V rollers carry a machine along a rail. Each needs an axle that holds its hub tight on a plate, at a place that never shifts.
- Roller hub: bore 12 mm, 16 mm wide, 18 mm outside. The hub sits on the plate and must be clamped against it.
- Plate: a locating bore of 10 mm, 3 mm deep, on the roller's side. An M6 screw comes through from the other side, and its tip ends 13 to 14 mm above the plate.
- Load: about 190 N pulls each roller away from the plate, 18 mm from its axis.
- Track parts pass 28 mm above the plate.
- Chips and oil mist are about.
- We need 160 a year.

All the features are round and share one axis, so the bush is turned and parted off the bar, then faced and tapped. At 160 a year free-cutting 303 stainless suits the lathe, and it needs no plating against the mist.

A 9.96 mm pilot, 2.5 mm long, drops into the plate's bore and fixes the place. Above it an 11.98 mm shank fills the hub. The shank's shoulder stops 0.3 mm short of the plate. If it touched, the screw would clamp the bush and leave the hub loose. As it is, the 18 mm head, 3 mm thick, presses the hub onto the plate.

The M6 thread runs right through, so the screw engages about 16 mm and one bush serves with either screw length. It leaves a wall of 2 mm at the pilot. The top is 19 mm above the plate, well under the track.

The model, in CadQuery:

```python
"""Fixed bush."""

import cadquery as cq

ROLLER_HUB = 16
ROLLER_BORE = 12
BUSH_PILOT = 10
BUSH_PILOT_L = 2.5
BUSH_HEAD = 18
BUSH_HEAD_T = 3

shank, top = ROLLER_BORE / 2 - 0.01, ROLLER_HUB + BUSH_HEAD_T
pilot = BUSH_PILOT / 2 - 0.02

# the head clamps the roller's hub; the shoulder stays 0.3 clear of the plate
bush = (
    cq.Workplane("XZ")
    .polyline([
        (0, -BUSH_PILOT_L),
        (pilot, -BUSH_PILOT_L),
        (pilot, 0.3),
        (shank - 0.3, 0.3),
        (shank, 0.6),
        (shank, ROLLER_HUB),
        (BUSH_HEAD / 2, ROLLER_HUB),
        (BUSH_HEAD / 2, top),
        (0, top),
    ])
    .close()
    .revolve(360, (0, 0, 0), (0, 1, 0))
    .faces(">Z")
    .workplane(origin=(0, 0, top))
    .hole(6)
)

result = bush
```
